A small lever turns each elevon of a model-sized survey aircraft: 240 a year, two per aircraft. From the hinge axis (y aft, z up), the pushrod's 2 mm pin, with an e9 shoulder, sits at y 0, z −14 in a fork 2.2 mm wide, and the elevon offers a glued pocket 2.4 mm wide from y 4.8 to 22.2, closed at z 0.5, with its lower skin near z −4. The rod pulls and pushes fore and aft with up to 37 N, and play at the pin must stay below 0.05 mm, since it shows as slack in the control surface.

Play sets the material. A reamed H7 hole in metal gives at most 0.05 mm with the e9 pin and keeps its size; a sintered hole would scatter by several times that. The outline is flat, so it is laser-cut from 2 mm aluminium 5052-H32, and the pin's hole is then drilled and reamed in a jig.

The 2 mm sheet leaves 0.2 mm in the fork and 0.4 mm for glue in the pocket. The foot is 17 mm long, so the torque, at most 0.42 N·m at full travel, spreads over a long bond.

Round the pin the eye has a radius of 2.4 mm, which leaves 1.4 mm of metal. Bearing pressure is 37 / (2 × 2) = 9 MPa. Straight flanks run from the eye to both ends of the foot, so the lever widens as the bending grows.

CAD program (build123d, mm):

```python
"""Horn, drawn about the hinge axis: x aft (the brief's y), z up, y through the sheet from its middle."""

import math
from build123d import *

HORN = 14
LEVER = 2
HORN_FOOT, HORN_EYE = (5, 22, 0.5), 2.4  # from x, to x, up to z; radius round the pin
PIN_HOLE = 2

front, rear, top = HORN_FOOT
with BuildPart() as part:
    with BuildSketch(Plane.XZ):
        Polygon((front, top), (front, -4.5), (rear, -3.5), (rear, top), align=None)
        with Locations((0, -HORN)):
            Circle(HORN_EYE)
        with BuildLine():
            flanks = []
            for foot, side in ((Vector(front, -4.5), 1), (Vector(rear, -3.5), -1)):
                way = foot - Vector(0, -HORN)
                flanks += [foot, Vector(0, -HORN) + way.normalized().rotate(Axis.Z, side * math.degrees(math.acos(HORN_EYE / way.length))) * HORN_EYE]
            Polyline(*flanks[:2], *flanks[:1:-1], close=True)
        make_face()
        with Locations((0, -HORN)):
            Circle(PIN_HOLE / 2, mode=Mode.SUBTRACT)
    extrude(amount=LEVER / 2, both=True)

result = part.part
```
